A 3 litre air vessel, about 3 kg with its valves, hangs upright beside a round steel post of 165.1 mm on two of these supports, 291 mm apart in height; that makes 120 a year. Measured from the post's axis, the vessel's own axis lies at 182 mm and its wall begins at 129.5 mm, and its feet rest on each support with two M6 screws at 106 mm, 26 mm either side of the middle. A 10 mm air tube in a rubber grommet runs up past the vessel 108 mm out, between the screws.

The load is tiny: 15 N per support at 100 mm from the post is 1.5 N·m. Thread length decides the thickness instead. A 6.35 mm plate gives the M6 screws a full diameter of thread, so no nuts are needed under the feet.

It is laser cut from S235 and welded to the post. The inner edge is an arc of 82.55 mm radius that lies against the post along the whole 76 mm width. The outer edge stops at 124 mm, 5.5 mm short of the vessel's wall. A 16 mm hole between the screws takes the tube and its grommet. Both supports have this hole, so there is only one piece to cut and it fits at either height.

CAD program (build123d, mm):

```python
"""Vessel lug."""

from build123d import *

T6 = 6.35
COLUMN_D = 165.1
VESSEL_LUG_W = 76
VESSEL_LUG_OUT = 124
VESSEL_SCREW = (26, 106)
VESSEL_TUBE = 16


def holes(points, d):
    with Locations(*points):
        Circle(d / 2, mode=Mode.SUBTRACT)


VESSEL_HOLES = [(side * VESSEL_SCREW[0], VESSEL_SCREW[1]) for side in (-1, 1)]

with BuildPart() as lug:
    with BuildSketch():
        RectangleRounded(VESSEL_LUG_W, VESSEL_LUG_OUT, 6, align=(Align.CENTER, Align.MIN))
        Circle(COLUMN_D / 2, mode=Mode.SUBTRACT)
        holes(VESSEL_HOLES, 6)
        holes([(0, VESSEL_SCREW[1] + 2)], VESSEL_TUBE)
    extrude(amount=T6)

result = lug.part
```
